An electronics box of 184 × 170 mm and about 1 kg hangs in an open hood at sea, and this part holds it 13.8 mm off the hood's upright plastic back wall. With the box's centre as datum, the box has M4 inserts at ±50 mm both ways, and the wall takes M4 screws at ±122 mm across, 70 mm above and 71 mm below; the wall is flat from 79 mm above to 78 mm below. Between them a reinforcement lies on the wall from 28 to 100 mm left of centre, its screw tips standing 7.8 mm off it, and wind can press the box with 80 N; 200 a year.

The box must bridge a reinforcement, so the part is a hat section: a raised middle with a foot at each side. It is laser cut from 2 mm aluminium 5052-H32, bent four times and powder coated against salt.

The raised web leaves 11.8 mm to the wall. The box's screw heads take 2.2 mm of that, so they stay clear of the 7.8 mm screw tips. The legs stand 106 mm from the centre at their inner faces, outside the reinforcement's 100 mm.

The feet reach 133 mm out, which gives the wall screws flat metal beyond the bends. The part is 156 mm high, nearly all of the flat wall, so it can't rock.

With 80 N at mid-span, the web sees at most 80 × 214 / 4 / 104 mm³ = 41 MPa. All eight holes are 4.5 mm. The box is screwed on from behind first, and the feet are then bolted to the wall beside it.

CAD program (CadQuery, mm):

```python
"""Chassis. The box's centre is at X 0, Y 226; Y runs down, and Z toward the wall, whose face is at Z 124.8."""

import cadquery as cq

SHELL_D = 128
WALL = 3.2  # what 5 mm sheet thins to
FLOOR_Z = SHELL_D - WALL
CLEAR = {2.5: 2.7, 3: 3.4, 4: 4.5, 6: 6.6, 12: 12.3}  # clearance holes by thread
SHEET_T = 2
BEND_R = 2
LOWER_Y = 226
LOWER_BACK = 111
LOWER_MOUNTS = (100, 100)
CHASSIS_X, CHASSIS_FOOT_X, CHASSIS_Y = 107, 133, (148, 304)
CHASSIS_SCREW_X, CHASSIS_SCREW_Y = 122, (156, 297)


def grid(pitch, centre=(0, 0)):
    """The four corners of a hole pattern."""
    return [(centre[0] + i * pitch[0] / 2, centre[1] + j * pitch[1] / 2) for i in (-1, 1) for j in (-1, 1)]


def both_sides(points):
    """A line from its right half."""
    return [(-x, z) for x, z in reversed(points)] + points


SIDES = (-1, 1)
CHASSIS_HOLES = [(side * CHASSIS_SCREW_X, y) for side in SIDES for y in CHASSIS_SCREW_Y]
HALF_T = SHEET_T / 2

# The two faces of the sheet, in X and Z
BACK_LINE = both_sides([
    (CHASSIS_X + HALF_T, LOWER_BACK),
    (CHASSIS_X + HALF_T, FLOOR_Z - SHEET_T),
    (CHASSIS_FOOT_X, FLOOR_Z - SHEET_T),
])
FRONT_LINE = both_sides([
    (CHASSIS_X - HALF_T, LOWER_BACK + SHEET_T),
    (CHASSIS_X - HALF_T, FLOOR_Z),
    (CHASSIS_FOOT_X, FLOOR_Z),
])


def at_bend(edge):
    """Whether an edge is at a bend, not at the end of a foot."""
    return abs(edge.Center().x) < CHASSIS_X + SHEET_T


def inside_bend(edge):
    """Whether an edge is on the inside of its bend."""
    return LOWER_BACK + HALF_T < edge.Center().z < FLOOR_Z - HALF_T


result = (
    cq.Workplane("XZ", origin=(0, CHASSIS_Y[0], 0))
    .polyline(BACK_LINE + FRONT_LINE[::-1])
    .close()
    .extrude(CHASSIS_Y[0] - CHASSIS_Y[1])
    .edges("|Y")
    .filter(lambda e: at_bend(e) and inside_bend(e))
    .fillet(BEND_R)
    .edges("|Y")
    .filter(lambda e: at_bend(e) and not inside_bend(e))
    .fillet(BEND_R + SHEET_T)
    .copyWorkplane(cq.Workplane("XY", origin=(0, 0, FLOOR_Z)))
    .pushPoints(CHASSIS_HOLES + grid(LOWER_MOUNTS, (0, LOWER_Y)))
    .hole(CLEAR[4])
)
```
